The right outer wing of a drone plugs on to the centre section. This rib closes the wing's root, ties spar, pin, latch and plug to the foam, and meets a flat rib on the body.

Datum: spar axis on the joint's face; y aft, z up.
- Wing section: y −70 to 160, 18 above and 12 below a chord line that passes 2 below the spar and drops 0.05 per mm aft.
- Spar tube: 15.9, bonded in.
- Torsion pin: 6 mm at y 80, z −4, bonded in with 20 mm on the wing's side.
- Latch: at y −33, 10.2 wide, from z −5.4 to 2.8; it bears on the outboard face, 3 mm from the joint.
- Plug: 22 × 8 at y 40, z −1.

A 3 g pull-up gives 48 N of lift, centred 13 behind the spar. −12 to 50 °C. 600 a year.

The spar takes the bending, so the rib mainly holds positions and passes on twist: 48 N × 13 mm = 0.62 N m, or about 8 N at the pin 80 mm away. Glass-filled nylon, injection moulded, keeps the hole pattern the same from wing to wing, so that spare wings fit.

The rib is a 3 mm plate in the wing's own section, flat on the joint side. Two bosses rise on the wing's side. The spar's is 15 mm long from the joint's face, the pin's 20, which gives both a long bonded seat. The seats alone do not keep them square: with the draft, the bores leave 0.2 mm of room at the joint's face and 0.5 to 0.6 mm at the far end, so the spar could lean 1.4° and the pin 1.2°. Both must be bonded in a jig that holds them in place and square to the joint's face until the glue has set. Bores and bosses have 0.6° of draft, and walls stay between 1.2 and 1.6 mm.

The windows are plain openings in the direction of pull: 10.8 × 8.8 mm for the latch and 22.3 × 8.3 mm for the plug.

The part in FreeCAD (millimetres):

```python
"""Starboard root rib, drawn as the port one and mirrored.

The origin is the aircraft's: the brief's datum lies at (-345, 425, 165), and -X points outboard.
"""

import math
import FreeCAD as App
import Part
from FreeCAD import Vector

WING_JOINT_X = 345
RIB = 3
JOINT_SECTION = (355, 585, 18, 12)
ROOT_LE_Y, WING_TE_Y, ROOT_LE_Z, WING_TE_Z = 345, 585, 167, 155
INCIDENCE = (ROOT_LE_Z - WING_TE_Z) / (WING_TE_Y - ROOT_LE_Y)
TRAILING_EDGE = 3  # thickness of the foam at every trailing edge


def chord_z(y):
    """Height of the wing's chord plane."""
    return ROOT_LE_Z - INCIDENCE * (y - ROOT_LE_Y)


def fullness(share):
    """Thickness of the aerofoil at a share of its chord, as a share of its greatest."""
    return 10 * (0.2969 * math.sqrt(share) - 0.126 * share - 0.3516 * share ** 2 + 0.2843 * share ** 3 - 0.1036 * share ** 4)


def aerofoil(row, place):
    """A wing section; place(station, y, height over the chord) gives its points."""
    station, lead, trail, above, below = row
    shares = [(1 - math.cos(math.pi * k / 10.5)) / (1 - math.cos(math.pi * 10 / 10.5)) for k in range(11)]
    skin = lambda s, t: (t - 0.15 * TRAILING_EDGE) * fullness(s) + TRAILING_EDGE / 2 * s
    points = [place(station, lead + s * (trail - lead), skin(s, above)) for s in shares[:0:-1]]
    points += [place(station, lead + s * (trail - lead), -skin(s, below)) for s in shares]
    curve = Part.BSplineCurve()
    curve.interpolate(Points=points, Parameters=[float(k) for k in range(len(points))])
    return Part.Wire([curve.toShape(), Part.makeLine(points[-1], points[0])])


def on_wing(x, y, h):
    return Vector(x, y, chord_z(y) + h)


DRAFT = 0.6
LEAN = math.tan(math.radians(DRAFT))


def box(x0, x1, y0, y1, z0, z1):
    return Part.makeBox(x1 - x0, y1 - y0, z1 - z0, Vector(x0, y0, z0))


def boss(a, b, d):
    """A round boss or core pin of diameter d at a, narrowing by the draft toward b."""
    run = b - a
    return Part.makeCone(d / 2, d / 2 - LEAN * run.Length, run.Length, a, run)


def bore(floor, mouth, d):
    """A moulded bore of diameter d at its floor, widening by the draft."""
    return boss(mouth, floor, d + 2 * LEAN * (mouth - floor).Length)


SPAR_Y = 425
SPAR_Z = 165
MAIN_SPAR_BORE = 16
OUTER_SPAR_D = MAIN_SPAR_BORE - 0.1
SLEEVE = 1.5
MOULD_BOND = 0.2
TORSION_Y = 505
TORSION_Z = 161
TORSION_D = 6
WING_LATCH = Vector(WING_JOINT_X, 392, 161)
WING_PLUG_Y = 465
WING_PLUG_Z = 164
SIGNAL_PLUG = (22, 8)
BARB = 1.3
LATCH_W = 10
LATCH_BACK = (-6.8, -5)


def latch_seat(p):
    return box(p.x - 1, p.x + RIB + 1,
               p.y - LATCH_W / 2 - 0.4, p.y + LATCH_W / 2 + 0.4,
               p.z - BARB - 0.4, p.z - LATCH_BACK[0] + 0.3)


def plug_window(p, size):
    return box(p.x - 12, p.x + 12,
               p.y - size[0] / 2 - 0.15, p.y + size[0] / 2 + 0.15,
               p.z - size[1] / 2 - 0.15, p.z + size[1] / 2 + 0.15)


def joint_rib(way, window, sockets):
    """The aerofoil plate on one side of the wing joint; sockets: y, z, bore and length of those for spar and torsion pin."""
    x = WING_JOINT_X
    rib = Part.Face(aerofoil((x, *JOINT_SECTION), on_wing)).extrude(Vector(way * RIB, 0, 0))
    for y, z, d, length in sockets:
        end = Vector(x + way * length, y, z)
        rib = rib.fuse(boss(Vector(x + way * RIB, y, z), end, d + 2 * SLEEVE + 0.2)).removeSplitter()
        rib = rib.cut(bore(Vector(x, y, z), end, d))
    plug = Vector(x, WING_PLUG_Y, WING_PLUG_Z)
    return rib.cut(window).cut(plug_window(plug, SIGNAL_PLUG))


part = joint_rib(1, latch_seat(WING_LATCH), [
    (SPAR_Y, SPAR_Z, OUTER_SPAR_D + MOULD_BOND, 15),
    (TORSION_Y, TORSION_Z, TORSION_D + MOULD_BOND, 20),
])

result = part.mirror(Vector(0, 0, 0), Vector(1, 0, 0))
Part.show(result)
```
